A robot's tool flange has a bore through which wires and air reach the tool. Something must close that bore and hold the connectors, all of them below the tool face. Datum: the flange's rear face on its axis; the tool face is at z 11.

- The flange's bore is 17 mm, widened from behind to 21.4 mm for the first 1.5 mm. Behind z 0 the wiring comes through a tube with a 17 mm bore.
- One 12-pole socket with an M8 x 1 thread, fitted from behind. It has a 10 mm shoulder at the back and a ring nut 10 mm across and 2.5 mm high in front. The thread ends at z 10.5, and the tool's plug needs 4 mm of it.
- Two M4 hose couplers, barbed 6 mm long in front. Each has a hexagon at the back, 5 mm across flats and 2 mm high.
- Users pull on the tool's leads, away from the robot. Air at 6 bar.
- 600 a year.

A pull on the leads must not draw the connectors out, so the insert goes in from behind and has a collar, 21 mm across and 1.5 mm thick, that stops on the flange's step. Adhesive then only has to seal, stop it turning and hold it while the tool's plug and hoses are pushed on. It is turned from 6061 rod, parted off, drilled and tapped.

The thickness follows from the socket: 10.5 mm of thread less 2.5 mm for the nut and 4 mm for the plug leaves 4 mm. That gives the M4 couplers nearly six turns, and their barbs end at 10 mm, 1 mm under the tool face.

Three holes have to share a 16.96 mm body. The 8.1 mm socket hole sits 3 mm off centre, and the M4 threads lie opposite at (4.4, ±3.2). That keeps 2 mm between socket and threads, and at least 1 mm to the rim. Behind, it is tighter: the couplers' hexagons, 5.8 mm across corners, clear the socket's shoulder and the tube's bore by only 0.17 mm, so the M4 holes can hardly lie elsewhere.

The part in CadQuery (millimetres):

```python
"""Tool insert. Bonded into the flange from behind: its collar takes a pull on the tool's leads."""

import cadquery as cq

PILOT_PLAY = 0.02
WAY_R = 8.5
INSERT_T, INSERT_COLLAR = 4, (10.5, 1.5)
TOOL_SOCKET = (-3, 0)
TOOL_THREAD = 8
TOOL_BARBS = [(4.4, 3.2), (4.4, -3.2)]
BARB_THREAD = 4

collar_r, collar = INSERT_COLLAR
body = WAY_R - PILOT_PLAY

result = (
    cq.Workplane("XY")
    .circle(collar_r)
    .extrude(collar)
    .union(cq.Workplane("XY").circle(body).extrude(INSERT_T))
    .faces("<Z or >Z")
    .edges()
    .chamfer(0.3)
    .faces(">Z")
    .workplane(origin=(0, 0, INSERT_T))
    .pushPoints([TOOL_SOCKET])
    .hole(TOOL_THREAD + 0.1)
    .faces(">Z")
    .workplane(origin=(0, 0, INSERT_T))
    .pushPoints(TOOL_BARBS)
    .hole(BARB_THREAD)
)
```
